A carrier's battery door drops open on a hidden hinge. Design the part that links the door to the hinge pin; one sits near each end of the door. The datum is the pin's axis, x inward and y up.

- Pin: 4 mm, held by a fixed lug beside the part.
- The body's skin is 1.5 mm steel with its inner face at x = -5. The door opening's lower edge is at y = 15. The opening's corners have a radius of 10 mm, the door's 9, and this part's outer face lies 1.5 mm inside the opening's end.
- The shut door is flush in the opening: 1.5 mm steel, inner face at x = -5, from y = 16 to 114.
- It must swing out by 90 degrees and stop there, without a separate stop. Open, the door itself must lie below y = 20, out of the battery's way. The battery passes 20 mm beside this part.
- Someone may lean on the open door's far edge with 50 N.
- 600 a year.

The pin lies behind the skin and below the opening, so a straight link would hit the opening's edge. The part needs a swan neck. At the neck's outer face the opening's rounded corner lifts the edge to y = 19.7, so its farthest point is 20.8 mm from the pin. The neck's inner radius is 23, so it swings past with 2.2 mm to spare.

From the pin an arm runs inward, the neck curves up and back to the door, and a rib 8 mm deep runs up the door's inside as far as y = 98, to be welded on and to stiffen it. The arm's upper edge lies 5 mm above the pin's axis. After 90 degrees it lands flat on the skin's inner face, just under the opening, and is the stop. The door then lies below the pin, and only the necks, beside the battery, reach above y = 20.

I laser-cut it from 3 mm S235. Leaning puts 25 N × 114 mm on each 9 mm neck, which is 70 MPa. The pin's hole is 4.3 mm.

The part in build123d (millimetres):

```python
"""Hatch cheek: a rib on the door, a swan neck and an arm, whose upper edge lands on the body's skin when the door is open. The origin is the pin's axis, x inward and y up."""

from build123d import *

HINGE_IN = 5
HINGE_PIN = 4
LUG_T = 3
LUG_H = 98
RIB_DEEP = 8
NECK_R = 23
NECK_W = 9

outer, boss = NECK_R + NECK_W, NECK_W / 2
with BuildPart() as part:
    with BuildSketch() as sketch:
        Polygon((0, -boss), (outer, -boss), (outer, outer), (-HINGE_IN, outer), (-HINGE_IN, 0), (0, 0), align=None)
        Circle(outer, mode=Mode.INTERSECT)
        Circle(NECK_R, mode=Mode.SUBTRACT)
        Polygon((0, -boss), (NECK_R, -boss), (NECK_R, HINGE_IN), (NECK_R / 2, HINGE_IN), (0, boss), align=None)
        Circle(boss)
        with Locations((-HINGE_IN, NECK_R)):
            Rectangle(RIB_DEEP, LUG_H - NECK_R, align=(Align.MIN, Align.MIN))
        corners = sketch.vertices()
        fillet([corners.sort_by_distance(p)[0] for p in ((outer, -boss), (RIB_DEEP, outer), (RIB_DEEP, LUG_H))], 5)
        fillet(sketch.vertices().sort_by_distance((NECK_R, HINGE_IN))[0], 1.5)
        Circle(HINGE_PIN / 2 + 0.15, mode=Mode.SUBTRACT)
    extrude(amount=LUG_T / 2, both=True)

result = part.part
```
